The legs of a garden swing end in open tubes 1,255 mm above the ground, pointing straight up into the rain. Each needs a closure that keeps water out and covers the cut edge. The tube is 32 mm outside and 29.6 mm inside. A cross sleeve blocks the bore from 23 mm below the rim, and the top bar stands close beside the leg, so nothing may overhang the tube. The closure is pushed in by hand or with a mallet and has to stay there through sun and frost. There are four to a swing, or 120,000 a year.

The plug has to hold by its own squeeze, so it is injection moulded in a hard TPE that gives as it goes in. Its shank is 30.4 mm across, 0.8 mm over the bore, and eight small ribs add 0.25 mm each on the radius. The last 2 mm taper to 28.8 mm, so the plug finds the bore before it grips.

The shank is 10 mm long, well short of the cross sleeve. It is hollow with a wall of about 2.5 mm, which lets it yield inward and keeps the moulding even.

The head is closed, because this end faces the rain. It is 2.5 mm thick and 31.6 mm across, just inside the tube's outside, with a rounded rim. The mould parts under the head, and the shank has 0.75 degrees of draft.

The part in CadQuery (millimetres):

```python
"""Leg plug, drawn upside down: the tube's rim lies on z = 0, the head under it, and the shank points up."""

from math import radians, tan
import cadquery as cq

LEG = (32, 1.2)
PLUG_H, PLUG_WALL = 10, 2.5
GRIP, LEAD_IN, RIBS, RIB_R, RIB_H = 0.8, 2, 8, 0.8, 0.25  # the shank is GRIP tight on the diameter, and ribbed
DRAFT = 0.75
PLAY = 0.4


def turned(*corners):
    return cq.Workplane("XZ").polyline(corners).close().revolve(360, (0, 0, 0), (0, 1, 0))


radius = (LEG[0] + GRIP) / 2 - LEG[1]
flange = (LEG[0] - PLAY) / 2
bore = radius - PLUG_WALL
top, slope = PLUG_H - LEAD_IN, tan(radians(DRAFT))

body = turned(
    (0, -PLUG_WALL),
    (flange, -PLUG_WALL),
    (flange, 0),
    (radius, 0),
    (radius - top * slope, top),
    (radius - GRIP, PLUG_H),
    (bore + PLUG_H * slope, PLUG_H),
    (bore, 0),
    (0, 0),
)
body = body.faces("<Z").edges().fillet(PLUG_WALL / 2)

rib = turned((0, 0), (RIB_R, 0), (RIB_R - (top - LEAD_IN) * slope, top - LEAD_IN), (0, top))
ribs = (
    cq.Workplane("XY")
    .polarArray(radius + RIB_H - RIB_R, 0, 360, RIBS)
    .eachpoint(lambda loc: rib.val().moved(loc))
)

result = body.union(ribs)
```
